At the front of a driverless truck's console this cover hides a voice unit and gives the middle of the truck a clean face. The console leans back 20.5° from upright; measured up it from its foot and square out from it, the unit reaches from 37 to 93 mm up and 46 mm out, and a bracket offers four M5 threads 30 and 105 mm up and 26 mm out, in legs whose outer faces are 198 mm apart at the console and close by 3° a side. Below the foot, the hood's deck falls forward at 14° and must not be rubbed, 6 mm cables arrive from the right and from above, and 200 covers are needed a year for indoor use.

At 200 a year an injection mould would not pay, so the housing is vacuum formed from ABS, with a 3 mm wall. The bracket's legs already close by 3° a side. I give the housing's sides the same angle, which lets it leave the tool and lie flat on the legs. The edges along both sides are rounded to 16 mm so that the sheet does not thin sharply there.

After forming, the sides are routed to follow the hood's deck with a 1.5 mm gap. Four 7.2 mm holes take steel sleeves, so the M5 screws clamp on steel and the plastic does not creep. One 10 mm hole in the right side and one in the floor of an open-fronted scoop in the top pass the cables.

There are no sound openings, so the unit's loudness has to be tested with the housing on.

The model, in CadQuery:

```python
"""Centre housing."""

import math
import cadquery as cq

SIDES = (-1, 1)
SLIP = 0.2
SLEEVE = {5: 7, 6: 8}
HOOD_WALL = 3
HOOD_DRAFT = 3
HOOD_FRONT = 8
HOOD_BROW = 692
HOOD_SEAM = 728
HOOD_SLOPE = 14
COVER_FOOT = 149
COVER_BROW = 205
COVER_TOP = 878
COVER_LEAN = math.degrees(math.atan2(COVER_BROW - COVER_FOOT, COVER_TOP - HOOD_SEAM))
HOUSING_HALF, HOUSING_EDGE_R, HOUSING_GAP, HOUSING_LIP = 102, 16, 1.5, -50  # measured on the console's slope, as are the next three lines
HOUSING_SIDE = [(-55, 82), (66, 148, 26), (106, 100, 80), (156, 0)]  # up the slope, and out from it
HOUSING_SCREWS = [(30, 26), (105, 26)]
HOUSING_LEAD = (93, 56)
SCOOP_Z, SCOOP_HALF, SCOOP_BACK, SCOOP_FLARE, SCOOP_LEAD = 850, 54, 158, 40, (30, 148)
SCOOP_R = 16
SPAN = 1000  # larger than the part, for trimming


def above(spot):
    """All that lies above the XY plane of a location."""
    return cq.Workplane(cq.Plane(spot)).rect(SPAN, SPAN).extrude(SPAN)


def housing_side(s, up, out):
    draft = math.tan(math.radians(HOOD_DRAFT))
    return cq.Location(cq.Plane((s * (HOUSING_HALF - out * draft), up, out), (0, 1, 0), (s, 0, draft)))


# from the console's frame to its slope: x across, y up the slope
ON_SLOPE = cq.Location((0, 0, 0), (1, 0, 0), COVER_LEAN - 90) * cq.Location((0, -COVER_FOOT, -HOOD_SEAM))
HOOD_DECK = (
    ON_SLOPE
    * cq.Location((0, HOOD_FRONT, HOOD_BROW), (1, 0, 0), HOOD_SLOPE)
    * cq.Location((0, 0, HOUSING_GAP))
)
HOUSING_SEATS = [housing_side(s, *p) for s in SIDES for p in HOUSING_SCREWS]
HOUSING_HOLES = [
    (SLEEVE[5] + SLIP, HOUSING_SEATS),
    (10, [housing_side(1, *HOUSING_LEAD), ON_SLOPE * cq.Location((*SCOOP_LEAD, SCOOP_Z))]),
]


def foot(a, b):
    """Where the line through two points of the side comes down to -30."""
    return (a[0] + (b[0] - a[0]) * (-30 - a[1]) / (b[1] - a[1]), -30)


def scoop_section(rise, grow):
    return (
        cq.Sketch()
        .rect(2 * (SCOOP_HALF + grow), SCOOP_BACK + 2 * grow)
        .vertices(">Y")
        .fillet(SCOOP_R + grow)
        .moved(cq.Location((0, 0, rise)))
    )


def housing_skin(inset):
    """The centre housing as formed, standing on the console's slope."""
    flare = math.radians(SCOOP_FLARE)
    front, brow, back, heel = HOUSING_SIDE
    profile = (
        cq.Workplane("YZ", origin=(-2 * HOUSING_HALF, 0, 0))
        .polyline([foot(front, brow), foot(back, heel), back[:2], brow[:2]])
        .close()
    )
    if inset:
        profile = profile.offset2D(-inset, "intersection")
    skin = profile.extrude(4 * HOUSING_HALF)
    skin = skin.edges("|X").edges(">>Z[-2]").fillet(back[2] - inset)
    skin = skin.edges("|X").edges(">Z").fillet(brow[2] - inset)
    for s in SIDES:
        skin = skin.cut(above(housing_side(s, 0, 0) * cq.Location((0, 0, -inset))))
    skin = skin.edges("not(|X or |Y)").fillet(HOUSING_EDGE_R - inset)

    # the scoop in its top, open at the front
    grow = inset * math.tan(math.pi / 4 - flare / 2)
    floor = ON_SLOPE * cq.Location((0, SCOOP_BACK / 2, SCOOP_Z - inset))
    scoop = (
        cq.Workplane(cq.Plane(floor))
        .placeSketch(scoop_section(0, grow), scoop_section(30, grow + 30 * math.tan(flare)))
        .loft(ruled=True)
    )
    return skin.cut(scoop)


housing = (
    housing_skin(0)
    .cut(housing_skin(HOOD_WALL))
    .intersect(
        cq.Workplane("XY", origin=(0, HOUSING_LIP, 0.3)).box(SPAN, SPAN, SPAN, centered=(True, False, False))
    )
    .intersect(above(HOOD_DECK))
)
for diameter, spots in HOUSING_HOLES:
    for spot in spots:
        housing = housing.cut(
            cq.Workplane(cq.Plane(spot)).workplane(offset=1).circle(diameter / 2).extrude(-(HOOD_WALL + 2))
        )

result = housing
```
